This part carries the torque of a servo motor to a robot's shoulder reducer, up to 31 N m at up to 4200 rpm; 300 are needed a year. All depths count from the motor's mounting face: the shaft is 24 mm thick, ends at 50 mm and has an 8 mm key and an M8 thread in its end; a lip seal for a 40 mm hub sits from 19 to 26 mm; from 120 mm on everything must pass a 28 mm opening; and three gears of module 1.25 with 72 teeth wait from 124 to 134 mm, 56.25 mm off the axis. Grease fills the room beyond the seal.

The centre distance leaves 90 − 72 = 18 teeth, 25 mm over the tips, which pass the 28 mm opening. At the peak each of three meshes takes 31 / 0.01125 / 3 = 920 N, and a tooth sees about 920 / (10 × 1.25 × 0.31) = 240 MPa. That calls for case-hardened 16MnCr5, hobbed and ground.

The teeth stand far from the shaft, so the piece is 125 mm long. Its 40 mm hub takes shaft, key and seal, and a 26 mm shank reaches on. Behind the teeth, 14 mm of neck at 18.1 mm let the hob run out. With the 9 mm hole through it, the neck twists at 28 MPa.

A long M8 screw through that hole pulls the pinion against the shaft's end, so the key carries only torque. A broach can't pass the bore's floor, so the keyway is slotted; a relief at the bottom of the bore gives the slotting tool room to end.

CAD program (FreeCAD, mm):

```python
"""J2 pinion."""

import math
import FreeCAD as App
import Part
from FreeCAD import Vector

CLEAR = {3: 3.4, 4: 4.5, 5: 5.5, 6: 6.6, 8: 9.0, 10: 11.0, 12: 13.5, 16: 17.5}

# AC servo motor
screw = 8
shaft = 24
shaft_long = 50
key = 8
hub = 40  # the pinion's hub

# z = 0 is the carrier's face; the motor stands above it, the reducer hangs below.
motor_at = 120
module = 1.25
sun = 18
SUN_AT = (-15, -3)
BACKLASH = 0.12


def polar(radius, angle):
    return radius * math.cos(math.radians(angle)), radius * math.sin(math.radians(angle))


def gear(module, teeth, z):
    """Involute teeth of 20 degrees, the first on the X axis."""
    pitch = module * teeth / 2
    base, tip, root = pitch * math.cos(math.radians(20)), pitch + module, pitch - 1.25 * module

    def involute(r):
        a = math.acos(min(base / r, 1))
        return math.degrees(math.tan(a) - a)

    def half(r):
        return math.degrees((math.pi * module / 2 - BACKLASH) / (2 * pitch)) + involute(pitch) - involute(r)

    def flank(points):
        curve = Part.BSplineCurve()
        curve.interpolate(points)
        return curve.toShape()

    radii, edges = [root + (tip - root) * k / 5 for k in range(6)], []
    step = 360 / teeth
    for k in range(teeth):
        middle = 360 * k / teeth
        rise = [Vector(*polar(r, middle - half(r)), z) for r in radii]
        fall = [Vector(*polar(r, middle + half(r)), z) for r in reversed(radii)]
        following = Vector(*polar(root, middle + step - half(root)), z)
        edges += [
            flank(rise),
            Part.LineSegment(rise[-1], fall[0]).toShape(),
            flank(fall),
            Part.LineSegment(fall[-1], following).toShape(),
        ]
    return Part.Face(Part.Wire(edges))


z0, z1 = SUN_AT
tip, top, hole = motor_at - shaft_long, motor_at - 10, CLEAR[screw] / 2
neck, bore = module * (sun - 3.5) / 2, shaft / 2
keyway_depth = shaft / 2 + 0.4 * key + 0.1
relief = keyway_depth + 0.5

# Half the section above the teeth, as (radius, z), to be revolved about Z
blank = [
    (0, z1),
    (neck, z1),
    (neck, z1 + 14),
    (13, z1 + 14),
    (13, tip - 4),
    (hub / 2 - 2, tip - 4),
    (hub / 2, tip - 2),
    (hub / 2, top - 0.5),
    (hub / 2 - 0.5, top),
    (bore + 0.5, top),
    (bore, top - 0.5),
    (bore, tip + 5),
    (relief, tip + 5),
    (relief, tip),
    (0, tip),
]
section = Part.Face(Part.makePolygon([Vector(r, 0, z) for r, z in blank + blank[:1]]))
piece = section.revolve(Vector(0, 0, 0), Vector(0, 0, 1), 360)

# Teeth
piece = piece.fuse(gear(module, sun, z0).extrude(Vector(0, 0, z1 - z0)))

# Screw hole
piece = piece.cut(Part.makeCylinder(hole, tip - z0 + 2, Vector(0, 0, z0 - 1)))

# Keyway
piece = piece.cut(Part.makeBox(keyway_depth, key, shaft_long - 4, Vector(0, -key / 2, tip + 4)))

result = piece
Part.show(result)
```
